Outside a transformer, a service pipe takes oil from a port on top of the tap changer's head. We need the piece that joins the port's collar to the outlet flange. The datum is the centre of the port's face.

- Lower end: a steel collar, 33.7 mm outside and 27.3 mm bore, ends 26 mm above the face.
- Outer end: a steel slip-on flange, DN25 PN10, of 34 mm bore. Its axis is horizontal, 83 mm above the face, and its sealing face stands 158 mm out. Flange and neck are 20 mm long.
- Air gathers at the top of this piece. A vent with a 12 mm spigot and a 24 mm hexagon must draw it off there.
- Pressure: 0.6 bar, and up to 4.4 bar in a fault.
- Outdoors, with oil of up to 105 °C.
- We build 300 a year.

Collar and flange are both made for DN25 pipe, so I bend that pipe, 33.7 x 3.2 mm in S235. It welds to both and is painted afterwards.

The centreline radius is 50 mm, about one and a half diameters, and the pipe is bent over a mandrel to keep it round. That leaves 7 mm of straight pipe above the collar and 104 mm toward the flange. The outer end stops 4 mm short of the flange's sealing face, so a weld fits inside without touching that face.

A 12.2 mm hole for the vent goes through the upper wall only, 68 mm out from the port. There the pipe is level and at its highest, and the vent's hexagon sits clear of both bend and flange.

Pressure hardly matters. If the bend thins the outer wall by a quarter, to 2.4 mm, 4.4 bar gives 0.44 x 27.3 / (2 x 2.4) = 2.5 MPa.

CAD program (build123d, mm):

```python
"""Suction elbow."""

from functools import cache
from build123d import *

PIPE_D, PIPE_WALL, PIPE_BEND, PIPE_RISE, PIPE_RUN, BLEEDER_X = 33.7, 3.2, 50, 83, 142, 68
PIPE_FLANGE_T = 16
PIPE_COLLAR_H = 26
ADD, CUT = Mode.ADD, Mode.SUBTRACT
STANDING = (Align.CENTER, Align.CENTER, Align.MIN)
CENTRE = [(0, 0)]


def spots(points, z=0):
    return [Pos(x, y, z) for x, y in points]


def boss(d, z0, z1, at=CENTRE, mode=ADD):
    with Locations(*spots(at, z0)):
        Cylinder(d / 2, z1 - z0, align=STANDING, mode=mode)


def bore(d, z0, z1, at=CENTRE):
    boss(d, z0, z1, at, CUT)


def elbow():
    with BuildLine(Plane.XZ) as path:
        FilletPolyline((0, PIPE_COLLAR_H), (0, PIPE_RISE), (PIPE_RUN + PIPE_FLANGE_T - 4, PIPE_RISE), radius=PIPE_BEND)
    with BuildSketch(Plane.XY.offset(PIPE_COLLAR_H)) as section:
        Circle(PIPE_D / 2)
        Circle(PIPE_D / 2 - PIPE_WALL, mode=CUT)
    sweep(section.sketch, path.line)


@cache
def make_suction_elbow():
    with BuildPart() as pipe:
        elbow()
        bore(12.2, PIPE_RISE, PIPE_RISE + PIPE_D, [(BLEEDER_X, 0)])
    return pipe.part


result = make_suction_elbow()
```
